What has to be held: a 50 x 50 mm laser scanner weighing 0.13 kg, looking out of a slot in a vehicle's nose. Datum: the top of the steel mounting bar below it, under the scanner's middle.
- Scanner: flat base at 57.1 mm height, four M3 threads at 26 x 26 mm, 6 mm deep, lead out of the base's centre with a plug up to 13 mm across.
- Bar: 1.9 mm steel, reaching 31 mm forward and 16 mm back from the datum, more than 100 mm to each side. An opening 38 mm wide in it gives a key access from below.
- The scanner must not tremble or tilt as the vehicle crosses floor joints.
- Indoor air, some oil mist.
- 120 a year.

The screws go in from below through the bar's opening, so the space under the scanner has to stay empty. A top hat does that with one piece: two legs, a flat crown and two feet.

It is laser cut and bent from 1.9 mm DC01. The crown is 50 mm wide like the scanner, and 46 mm stays open between the legs, more than the 38 mm opening. It stands 57.1 mm high, so the scanner's base needs no packing. At 36 mm deep the legs resist fore-and-aft sway far better than a single post would.

The 19 mm feet turn outward, where welding electrodes can reach them for spot welds to the bar. The crown has four 3.4 mm holes for the scanner's screws and a 14 mm hole, through which the lead goes with its plug on.

The model, in CadQuery:

```python
"""Scanner stand."""

import cadquery as cq

TRAY_T = 1.9
CLEAR = {3: 3.4, 4: 4.5, 5: 5.5, 6: 6.6, 8: 9, 10: 11}  # ISO 273 clearance holes
SILL_Z = 67
LEAD_HOLE = 14  # a lead goes in with its plug on
SCANNER_Z = 126
SCANNER_PITCH = 26
STAND_W, STAND_DEPTH, STAND_FOOT = 50, 36, 19


def hat(width, height, foot, t, depth, r=None):
    """A top hat that stands on its feet, by its outside sizes, bent to the inside radius r."""
    r = r or t
    x, tip = width / 2, width / 2 + foot
    return (
        cq.Workplane("XZ")
        .polyline([
            (-tip, 0), (-x + t, 0), (-x + t, height - t), (x - t, height - t), (x - t, 0), (tip, 0),
            (tip, t), (x, t), (x, height), (-x, height), (-x, t), (-tip, t),
        ])
        .close()
        .extrude(depth / 2, both=True)
        # the inside of each bend, then the outside
        .edges("|Y and (not (<X or >X or <Z or >Z))")
        .fillet(r)
        .edges("|Y and (<Z or >Z) and (not (<X or >X))")
        .fillet(r + t)
    )


stand = hat(STAND_W, SCANNER_Z - SILL_Z - TRAY_T, STAND_FOOT, TRAY_T, STAND_DEPTH)
stand = (
    stand.faces(">Z")
    .workplane(origin=(0, 0, 0))
    .rarray(SCANNER_PITCH, SCANNER_PITCH, 2, 2)
    .hole(CLEAR[3])
    .faces(">Z")
    .workplane(origin=(0, 0, 0))
    .hole(LEAD_HOLE)
)

result = stand
```
